A prosthetic hand needs a soft, grippy skin over its rigid palm liner. X is from the wrist's axis, positive toward the little finger; heights are from the wrist plug's lower end.

- The liner is 76 mm wide and reaches from 26 to 101 mm.
- It has ten holes of 2.7 mm, 2.5 mm deep, at (-26, 88), (-9, 89), (8, 89), (24, 88), (-31, 70), (-8, 60), (-8, 44), (-8, 33), (12, 33) and (22, 58).
- At the sides the liner's rim and the back shell face each other, 1.25 mm apart; the cover's edge must be sealed there.
- Openings: a 44 mm round wrist; the thumb's recess, outward from X = -14.6, between 27.2 and 53.5 mm, and up to 62.6 mm at its outer edge; three finger carriers 12.6 mm wide and one of 10.4 mm. Their axles are at (-30.8, 107.7), (-9.6, 108.7), (11.6, 107.7) and (30.7, 106.5), and their feet 9.5 mm below; they lean outward by 5, 0, 5 and 5.5°.
- It sees grip pressure, sweat and rain, and must not peel off when an object drags on it. 300 a year.

Drag on the palm would roll up a skin that is only glued. This one is also buttoned: ten moulded stems of 2.6 mm go through the liner's holes, and their 3.8 mm heads snap out behind. They must be pulled, though: pushed from outside, soft silicone bulges and jams, and a squeezed head is about 2.1 mm long in a hole of 2.5 mm, so that nothing would stand out behind to pull by. Each head therefore ends in a tail 2 mm thick and 10 mm long, of which 7.5 mm reach out behind the hole before the head enters it. The tail is drawn through while the liner is still loose and then cut off. Most sit near free edges, where peeling starts. Silicone adhesive beds the surface between them.

Silicone is soft enough for heads wider than their holes, grips well and doesn't mind sweat. The skin is 1.2 mm thick. Compression moulding suits 300 a year, as the tool is simple, and the moulding can be peeled off its core in spite of the buttons. The core needs a vent at the end of each tail, where air would otherwise be trapped.

Along the sides the edge thickens inward by 1 mm to a lip 1.6 mm high. Liner and back shell squeeze it to 1.25 mm, which holds and seals it. The wrist opening is 44.2 mm, and the notches leave 0.3 mm round the carriers, except in front of the little finger's, which the silicone just touches; neither moves. The thumb's recess is cut clean out. Under it a tongue of skin about 30 mm long is left, which rises only 1.3 mm above the wrist opening and has neither liner nor button behind it, so that a dragging object can peel it up. So it is also glued, once the liner is in place, to the recess's lining and to the wrist's 44 mm hub, which turns with the palm. Both offer the glue edges little more than 1 mm wide, and no button helps it there, so this stays the weak spot: on the first hand the tongue must be dragged over a table's edge. If it lifts, it must be left off the skin, and the hard lining drawn down in its place.

CAD program (build123d, mm):

```python
"""Palm cover. Buttoned through the liner and bedded on it in silicone adhesive."""

import math
from collections import namedtuple
from functools import cache
from build123d import *

CUT, KEEP = Mode.SUBTRACT, Mode.INTERSECT
X, Y, Z = Vector(1, 0, 0), Vector(0, 1, 0), Vector(0, 0, 1)
SIDES = (1, -1)
LEAD_IN = 0.3
MOTOR_Z = 8.5
Size = namedtuple("Size", "half cheek lobe back motor_d motor_l top keel lane seat set_screw gearhead terminals window spigot cap_pin sides")
LARGE = Size(10, 6.3, 1.8, 15.4, 10, 38.5, 51.5, 1.2, (3.8, 2.4), seat=MOTOR_Z, set_screw=11, gearhead=14.6, terminals=3.6, window=2.6, spigot=3.9, cap_pin=2, sides=(1,))
SMALL = Size(8.1, 5.2, 1.3, 14.4, 8, 29.2, 37.5, 2.2, (3, 3), seat=5, set_screw=6.7, gearhead=11, terminals=2.2, window=2.1, spigot=3.2, cap_pin=1.6, sides=SIDES)
EAR_R = 4.3
CARRIER_BASE = -9.5
CARRIER_FRONT = -4.5
PLATE_T = 0.5
Finger = namedtuple("Finger", "at splay length size")
FINGERS = {
    "index": Finger((-30.8, -7.5, 107.7), -5, 58.5, LARGE),
    "middle": Finger((-9.6, -4.5, 108.7), 0, 62, LARGE),
    "ring": Finger((11.6, -7.5, 107.7), 5, 58.5, LARGE),
    "little": Finger((30.7, -6, 106.5), 5.5, 43.5, SMALL),
}
PALM = [(22.6, -25.5, 24, -14, 13, 2.2, 2.2, 0, 0), (24, -27.3, 26.8, -18, 16, 2.3, 2.3, 0, 0), (26, -29, 29, -21.2, 18.6, 2.5, 2.4, 0, 0), (29, -31, 30.8, -22.8, 20, 2.7, 2.5, 0, 0),
        (34, -33.4, 32.6, -23.2, 20.6, 3, 2.6, 0, 0.4), (41, -35.8, 34, -22.6, 20.6, 3.3, 2.7, 0.5, 2.2), (50, -38, 35.4, -20.6, 20.2, 3.7, 2.8, 2.8, 3.4),
        (56, -38.8, 36, -19, 19.7, 4, 2.8, 5.4, 3), (62, -39.1, 36.6, -17.6, 19.2, 4.3, 2.9, 5, 2), (69, -39.6, 37.1, -16.6, 18.5, 4.6, 3, 0.8, 0.8),
        (80, -40.3, 37.6, -16.3, 17.2, 5, 3.1, 0, 0.2), (90, -40.8, 37.8, -16.5, 15.8, 5, 3.3, 0, 0), (95, -40.7, 38, -15.7, 15, 5, 3.5, 0, 0), (99, -40.4, 38.2, -14.2, 14.5, 5, 3.6, 0, 0),
        (105, -40.2, 38, -13, 14.2, 5, 3.8, 0, 0), (118, -39.6, 37.6, -13, 13.8, 5, 3.8, 0, 0)]
PAD_X, PAD_SPREAD, HOLLOW_X, HOLLOW_SPREAD = -25, 15, 3, 15
ARCH_X, ARCH_TOP, ARCH_R, RIDGE = -8, 102.6, 400, ((-10.2, 0), (-18, -7))
SEAM_Y = 3
COVER_T = 1.2
LINER_T = 1.2
LIP_T = 1.6
LIP = 1
BUTTONS = [(-26, 88), (-9, 89), (8, 89), (24, 88), (-31, 70), (-8, 60), (-8, 44), (-8, 33), (12, 33), (22, 58)]  # on the cover's inside, along its free edges
BUTTON_D = 2.6
BUTTON_HEAD_D = 3.8
BUTTON_HEAD = 1.4
BUTTON_TAIL = 10  # draws the head through the liner's hole, and is then cut off
BUTTON_BOSS = 1.3
RECESS_X, RECESS_Z, NOTCH_TOP = -14.6, (27.2, 53.5), 62.6
WRIST_TOP = 25.8
FRAME_Y = (3.5, 7)
NECK_D = 44


def polar(radius, angle):
    return radius * math.cos(math.radians(angle)), radius * math.sin(math.radians(angle))


def both(half):
    return -half, half


def outline(corners):
    """A polygon; a corner's third number is its radius."""
    with BuildSketch() as sketch:
        Polygon(*[c[:2] for c in corners], align=None)
        for u, v, radius in (c for c in corners if len(c) == 3):
            fillet(sketch.vertices().sort_by_distance((u, v, 0))[0], radius)
    return sketch.sketch


def prism(axis, corners, span, mode=Mode.ADD):
    """An outline extruded over a span of X (corners in y, z), Y (x, z) or Z (x, y)."""
    plane = Plane.YZ if axis is X else Plane.XZ if axis is Y else Plane.XY
    extrude(Pos(axis * span[0]) * (plane * outline(corners)), span[1] - span[0], dir=axis, mode=mode)


def block(x, y, z, mode=Mode.ADD):
    with Locations((min(x), min(y), min(z))):
        Box(*(abs(b - a) for a, b in (x, y, z)), align=Align.MIN, mode=mode)


def rod(d, at, along, length, mode=Mode.ADD):
    with Locations(Plane(at, z_dir=along)):
        Cylinder(d / 2, length, align=(Align.CENTER, Align.CENTER, Align.MIN), mode=mode)


def hole(d, at, along, depth, lead_in=0.0):
    rod(d, at, along, depth, CUT)
    if lead_in:
        with Locations(Plane(at, z_dir=along)):
            Cone(d / 2 + lead_in, d / 2, lead_in, align=(Align.CENTER, Align.CENTER, Align.MIN), mode=CUT)


def turned(profile, mode=Mode.ADD):
    """Corners (radius, z) revolved about Z."""
    revolve(Plane.XZ * outline(profile), Axis.Z, mode=mode)


def section(z, x0, x1, y0, y1, mid, n_front, n_back, pad=0.0, hollow=0.0):
    """A level outline, widest at y = mid; n is 2 for an ellipse and more for a fuller shape."""
    edges = []
    for way, deep, n in ((1, y0 - mid, n_front), (-1, y1 - mid, n_back)):
        points = []
        for k in range(17):
            c, s = polar(1, k * 180 / 16)
            reach = (abs(c) ** n + abs(s) ** n) ** (-1 / n)
            x = (x0 + x1) / 2 - way * (x1 - x0) / 2 * c * reach
            relief = hollow * math.exp(-((x - HOLLOW_X) / HOLLOW_SPREAD) ** 2) - pad * math.exp(-((x - PAD_X) / PAD_SPREAD) ** 2)
            points.append(Vector(x, mid + (deep + relief * (way > 0)) * s * reach, z))
        edges.append(Edge.make_spline(points, [-Y * way * (points[1] - points[0]).length, Y * way * (points[-1] - points[-2]).length], parameters=list(range(17)), scale=False))
    return Wire(edges)


def skin(rows, count=36, section=section):
    """A smooth solid through rows of section(), taken at even steps on curves that never overshoot."""
    steps = [math.hypot(b[0] - a[0], 2 * max(abs(v - u) for u, v in zip(a[1:5], b[1:5]))) for a, b in zip(rows, rows[1:])]
    rates = [[(v - u) / h for u, v in zip(a, b)] for a, b, h in zip(rows, rows[1:], steps)]
    slopes = [rates[0], *([2 * p * q / (p + q) if p * q > 0 else 0 for p, q in zip(a, b)] for a, b in zip(rates, rates[1:])), rates[-1]]
    wires = []
    for i in range(count):
        s, k = i * sum(steps) / (count - 1), 0
        while k < len(steps) - 1 and s > steps[k]:
            s, k = s - steps[k], k + 1
        t, h = s / steps[k], steps[k]
        wires.append(section(*[(1 + 2 * t) * (1 - t) ** 2 * a + t * (1 - t) ** 2 * h * p + t * t * (3 - 2 * t) * b + t * t * (t - 1) * h * q
                               for a, b, p, q in zip(rows[k], rows[k + 1], slopes[k], slopes[k + 1])]))
    return Solid.make_loft(wires)


@cache
def palm_skin(inset=0.0):
    """The palm, or a surface that lies inset under it."""
    rows = []
    for k, (z, x0, x1, y0, y1, *rest) in enumerate(PALM):
        lift, side = ((1, 0.45), (0.85, 0.6), (0.65, 0.8), (0.3, 1))[k] if k < 4 else (0, 1)
        rows.append((z + inset * lift, x0 + inset * side, x1 - inset * side, y0 + inset * side, y1 - inset * side, 0, *rest))
    return skin(rows, 34)


@cache
def under_arch(drop, bevel=True):
    """All that lies under the arch of the knuckles, with the bevel above the palm's ridge."""
    (y0, z0), (y1, z1) = RIDGE if bevel else ((-29, 0), (-29.5, -1))
    top = ARCH_R - drop
    corners = [(30, top), (y0 + drop * 0.4, top + z0), (y1 + drop * 0.4, top + z1), (-30, top - 25), (-30, top - 110), (30, top - 110)]
    with BuildPart() as part:
        revolve(Rot(0, -10, 0) * (Plane.YZ * outline(corners)), Axis.Y, 20)
    return Pos(ARCH_X, 0, ARCH_TOP - ARCH_R) * part.part


@cache
def recess(grow=0.0):
    """The hollow in which the thumb's bracket swings."""
    low, high, x = RECESS_Z[0] - grow, RECESS_Z[1] + grow, RECESS_X + grow
    with BuildPart() as part:
        prism(Y, [(-48, low), (x, low, 4 + grow), (x, high, 2 + grow), (-30 + grow / 2, high, 6 - grow), (-35.6 + grow / 2, NOTCH_TOP + grow, 4 + grow), (-48, NOTCH_TOP + grow)], (-35, FRAME_Y[0]))
    return part.part


def knuckle(name):
    return Pos(FINGERS[name].at) * Rot(0, FINGERS[name].splay, 0)


def facing(at, way):
    return Plane(at, z_dir=way).location


def knuckle_notches(play, little_front):
    """Round each carrier; the little finger's stands behind the palm's edge."""
    fronts = {"index": -14, "middle": CARRIER_FRONT - PLATE_T - play, "ring": -14, "little": little_front}
    for name, front in fronts.items():
        half, floor = FINGERS[name].size.cheek + play, CARRIER_BASE - play
        corners = [(-half, floor, 0.8), (half, floor, 0.8), (half, 5), (-half, 5)]
        extrude(knuckle(name) * Pos(0, front, 0) * (Plane.XZ * outline(corners)), 20 - front, dir=Y, mode=CUT)


@cache
def button_seats():
    """On the liner's inside, where each button's head bears; Z points into the palm."""
    inside = palm_skin(COVER_T + LINER_T)
    return [facing((x, round(min(p.Y for p, _ in inside.find_intersection_points(Axis((x, 0, z), Y))) + BUTTON_BOSS, 1), z), Y) for x, z in BUTTONS]


with BuildPart() as button:
    turned([(0, -8), (BUTTON_D / 2, -8), (BUTTON_D / 2, 0), (BUTTON_HEAD_D / 2, 0), (BUTTON_HEAD_D / 2, 0.5), (BUTTON_D / 2 - LEAD_IN, BUTTON_HEAD),
            (BUTTON_D / 2 - LEAD_IN, BUTTON_HEAD + BUTTON_TAIL), (0, BUTTON_HEAD + BUTTON_TAIL)])
with BuildPart() as room:
    add(palm_skin(COVER_T))
    block(both(50), (SEAM_Y - LIP_T, 30), (0, 130), CUT)
    add(palm_skin(COVER_T + LIP))  # leaves a lip that the back shell's flange pinches on the liner's rim
    add(under_arch(COVER_T), mode=KEEP)
    add([place * button.part for place in button_seats()], mode=CUT)
with BuildPart() as part:
    add(palm_skin())
    add(under_arch(0), mode=KEEP)
    block(both(50), (SEAM_Y, 30), (0, 130), CUT)
    add(room.part, mode=CUT)
    add(recess(), mode=CUT)  # the tongue left under it is glued to the recess's lining and to the wrist's hub
    hole(NECK_D + 0.2, (0, 0, WRIST_TOP + 0.1), -Z, 10)
    knuckle_notches(0.3, -EAR_R)

result = part.part
```
